- Hangs an exoskeleton's leg on the inner ring of the hip's turning bearing.
- Datum: the bearing's axis and its lower face; z down, x outboard.
- Inner ring: bore 80 mm. A hub inside it, bore 55 mm, has eight M6 threads on 68 mm and must be drawn toward this part to clamp the ring.
- Fixed retainer round it: bore 106 mm, 7.5 mm deep, with M4 heads 4 mm high on 128 mm.
- Hip link: upright face at x = 27, from its top edge at z = 13.5 down, with seats 2 mm deep and a ledge at z = 57.5. Four M8 screws come from outboard at y = ±46.5, z = 24.5 and 46.5.
- Cables come down the axis and turn outboard at y = 0, z = 53.5.
- Load: 480 N m in any direction, 1.85 kN along the axis.
- Quantity: 100 a year.

This part turns a round, level joint into a flat, upright one. It is milled from 7075-T6, and the legs are tapped on a jig afterwards.

A boss of 92 mm diameter bears on the inner ring and passes through the retainer's bore. It is 12 mm high, so the plate below clears the M4 heads by 0.5 mm. A 54.96 mm pilot centres it in the hub. The eight M6 heads are sunk to a 6 mm grip. The worst one sees 4 × 480/(8 × 0.068) = 3.5 kN, well under its preload of about 13 kN.

Two legs, each 17 mm thick and 76 mm apart, reach down to the ledge and leave the cables' way open between them. A 25 mm bore lets the cables through. The M8 threads are 17 mm deep. By friction the four hold 4 × 22 kN × 0.15 × 48 mm = 630 N m, and the ledge takes the vertical push.

The model, in build123d:

```python
"""Hip shelf. It carries the bearing's inner ring, and stands with two legs in the hip carrier: x runs outboard, z down."""

import math
from types import SimpleNamespace as Sizes
from build123d import *

CUT = Mode.SUBTRACT
LEG_X = 245  # middle plane of a leg housing
SWIVEL_X = 210
CLEAR = {2.5: 2.9, 3: 3.4, 4: 4.5, 5: 5.5, 6: 6.6, 8: 9}  # ISO 273 clearance holes
SLIP = 0.04
SMALL = Sizes(od=95, flange=8, pcd=84, flange_m=3, body=74, depth=25.5, out=19, face=62, out_pcd=46, out_bolts=8, clock=22.5, bore=21, shaft=26, stub=34,
              stub_pcd=27.5, end=-31.5, pilot=25, dowel=(21, 0), ratio=160, rated=52, peak=120)
HEEL_BEARING = Sizes(bore=55, od=120, width=15, pitch=85, roller=6, bolts=8, inner_pcd=65, outer_pcd=105, head=9.5, sink=5.4)  # a bearing in the heel; the hub here has the same bore
SPIGOT_H = 3
HUB_LIP_R = 46
HUB_BOLT_R = 34
HUB_BOLTS = 8
SHELF_BOSS, SHELF_PLATE, SHELF_T, SHELF_LEG, SHELF_BOLTS, SHELF_SEAT, SHELF_GRIP = 12, 23.5, 57.5, (38, 55), (24.5, 46.5), 2, 6
OUTER_Z = -50
INNER_Z = 34
MIDDLE_Z = (OUTER_Z + INNER_Z) / 2


def polar(r, angle, x=0, y=0):
    return x + r * math.cos(math.radians(angle)), y + r * math.sin(math.radians(angle))


def circle_of(r, count, start=0, x=0, y=0):
    return [polar(r, start + 360 * k / count, x, y) for k in range(count)]


def both(spots):
    """Spots and their mirror images across x = 0, in one anticlockwise round."""
    return [*spots, *((-x, *rest) for x, *rest in reversed(spots))]


def frame(origin=(0, 0, 0), z=(0, 0, 1), x=None, y=None):
    return Plane(origin, Vector(y).cross(Vector(z)) if y else x, z).location


def wrap(circles, inset=0):
    """The face inside a band laid anticlockwise round circles (x, y, radius); a negative radius is a hollow bend."""
    rounds = [(x, y, r - inset) for x, y, r in circles]
    normals = [math.degrees(math.atan2(b[1] - a[1], b[0] - a[0]) - math.acos((a[2] - b[2]) / math.dist(a[:2], b[:2])))
               for a, b in zip(rounds, rounds[1:] + rounds[:1])]
    edges = []
    for k, (x, y, r) in enumerate(rounds):
        before, after, (u, v, q) = normals[k - 1], normals[k], rounds[(k + 1) % len(rounds)]
        swing = (after - before) % 360 if r > 0 else -((before - after) % 360)
        if r:
            edges.append(Edge.make_three_point_arc(*(polar(r, before + swing * f, x, y) for f in (0, 0.5, 1))))
        edges.append(Edge.make_line(polar(r, after, x, y), polar(q, after, u, v)))
    return Face(Wire(edges))


def oblong(x0, x1, y0, y1, r=0):
    return wrap([(x1 - r, y1 - r, r), (x0 + r, y1 - r, r), (x0 + r, y0 + r, r), (x1 - r, y0 + r, r)])


def disc(r, x=0, y=0):
    return Pos(x, y) * Face(Wire.make_circle(r))


def pad(sketches, z0, z1, on=Location(), mode=Mode.ADD):
    """Extrudes sketches from one height to another."""
    faces = [on * Pos(0, 0, z0) * f for f in (sketches if isinstance(sketches, list) else [sketches])]
    return extrude(faces, z1 - z0, dir=Plane(on).z_dir, mode=mode)


def pocket(sketches, z0, z1, on=Location()):
    pad(sketches, z0, z1, on, CUT)


def bosses(spots, r, z0, z1, on=Location()):
    pad([disc(r, *spot) for spot in spots], z0, z1, on)


def holes(spots, d, z0, z1, on=Location()):
    pocket([disc(d / 2, *spot) for spot in spots], z0, z1, on)


def hub_bolts():
    return circle_of(HUB_BOLT_R, HUB_BOLTS, 180 / HUB_BOLTS)


SHELF_REACH = LEG_X + MIDDLE_Z - SWIVEL_X + SHELF_SEAT
SHELF_SIDE = frame((SHELF_REACH, 0, 0), z=(1, 0, 0), x=(0, 1, 0))
SHELF_THREADS = both([(sum(SHELF_LEG) / 2, down) for down in SHELF_BOLTS])

inner, outer = SHELF_LEG
legs = [wrap([(SHELF_REACH, y1, 0), (2, y1 - 5, 5), (2, y0 + 5, 5), (SHELF_REACH, y0, 0)]) for y0, y1 in ((inner, outer), (-outer, -inner))]
with BuildPart() as shelf:
    bosses([(0, 0)], (HEEL_BEARING.bore - SLIP) / 2, -SPIGOT_H, 0)  # pilot in the hub
    bosses([(0, 0)], HUB_LIP_R, 0, SHELF_BOSS)
    pad(wrap([(0, 0, HUB_LIP_R), (2, 5 - outer, 5), (SHELF_REACH, -outer, 0), (SHELF_REACH, outer, 0), (2, outer - 5, 5)]), SHELF_BOSS, SHELF_PLATE)
    pad(legs, SHELF_PLATE, SHELF_T)
    pocket(oblong(SHELF_REACH - 8, 2 * SHELF_REACH, -inner, inner, 7.5), SHELF_BOSS, SHELF_PLATE)
    holes([(0, 0)], SMALL.pilot, -SPIGOT_H, SHELF_PLATE)
    holes(hub_bolts(), CLEAR[6], 0, SHELF_GRIP)
    holes(hub_bolts(), 11, SHELF_GRIP, SHELF_PLATE)
    holes(SHELF_THREADS, 8, -17, 0, SHELF_SIDE)

result = shelf.part
```
